Leads enter a prosthetic wrist's tube through a window, and this piece covers them. It stands on a flat pad, 15 mm along the arm and 22 mm across. From the pad's centre, with x toward the hand, the window is 7.4 x 12 mm at x = -2.6, and two M2 inserts lie at x = 4, 7.4 mm to either side. A flange behind the pad rises 7.2 mm above it, and its screw heads reach to x = -9. A cable 3.6 mm thick comes over that flange, about 9.5 mm above the pad; its jacket ends under the cover, and its four thin cores turn down into the window. Two thin leads arrive from the side toward the palm, which is +y, 4 to 5 mm up at x = -3.5. Sleeves brush over it; 50 a year.

The cover is a small hood with openings on two sides, printed in PA12.

It fills the pad, 15 by 22 mm, and ends 1.5 mm short of the flange's screw heads. The cable's height sets its own: the cable's top lies at 11.3 mm, and a roof at 15.6 mm leaves room to bend its cores down. With 2.4 mm of roof the cover is 18 mm high. Its elbow end is open over 17.2 mm for the cable, and one side is open 9 mm high for the thin leads.

Both screws stand in the solid front part, beside a narrow pocket that gives the leads more room. Their heads sink down 4.4 mm wells onto 3 mm of nylon, so short M2 screws do in spite of the height.

The top edges along the arm are rounded by 5 mm and the front ones by 1.5 mm, so that a sleeve slides over. Two low ribs mark one side.

The part in OpenSCAD (millimetres):

```openscad
// Inlet cover. Covers the window where the outside leads enter the tube.

$fn = 96;

length = 15;
width = 22;
height = 18;
screws = [[4, -7.4], [4, 7.4]];
INLET_RIBS = [-2.5, 5.2];
TRIM_RIB_W = 1.4;
TRIM_RIB_H = 0.9;
BOX_WALL = 1.6;

top_r = 5;
edge_r = 1.5;
eps = 0.01;

// A round bar along Z.
module rod(d, length, start = 0) {
    translate([0, 0, start]) cylinder(d = d, h = length);
}

module block(x0, x1, y0, y1, z0, z1) {
    translate([x0, y0, z0]) cube([x1 - x0, y1 - y0, z1 - z0]);
}

// A box with round upright edges.
module tray(length, width, height, corner) {
    linear_extrude(height)
        offset(r = corner)
            square([length - 2 * corner, width - 2 * corner], center = true);
}

// The end outline, drawn in at the sides and top but not at the foot.
module outline(inset = 0) {
    hull() {
        translate([-width / 2 + inset, 0])
            square([width - 2 * inset, height - top_r]);
        for (side = [-1, 1])
            translate([side * (width / 2 - top_r), height - top_r])
                circle(r = top_r - inset);
    }
}

// The block with a round top and a rounded rim on its +X face.
module body() {
    translate([-length / 2, 0, 0])
        rotate([90, 0, 90])
            hull()
                for (a = [0 : 360 / $fn : 90])
                    linear_extrude(length - edge_r * (1 - sin(a)))
                        outline(edge_r * (1 - cos(a)));
}

difference() {
    union() {
        body();
        for (x = INLET_RIBS)
            translate([x, -width / 2, 0])
                tray(TRIM_RIB_W, 2 * TRIM_RIB_H, height - 5, 0.5);
    }

    block(-length, 1, -8.6, 8.6, -eps, height - 2.4);
    block(0, length / 2 - BOX_WALL, -3.6, 3.6, -eps, height - 2.4);
    block(-length, -1.5, 0, width, -eps, 9);

    for (p = screws)
        translate(p) {
            rod(2.3, 3 + 2 * eps, -eps);
            rod(4.4, height, 3);
        }
}
```
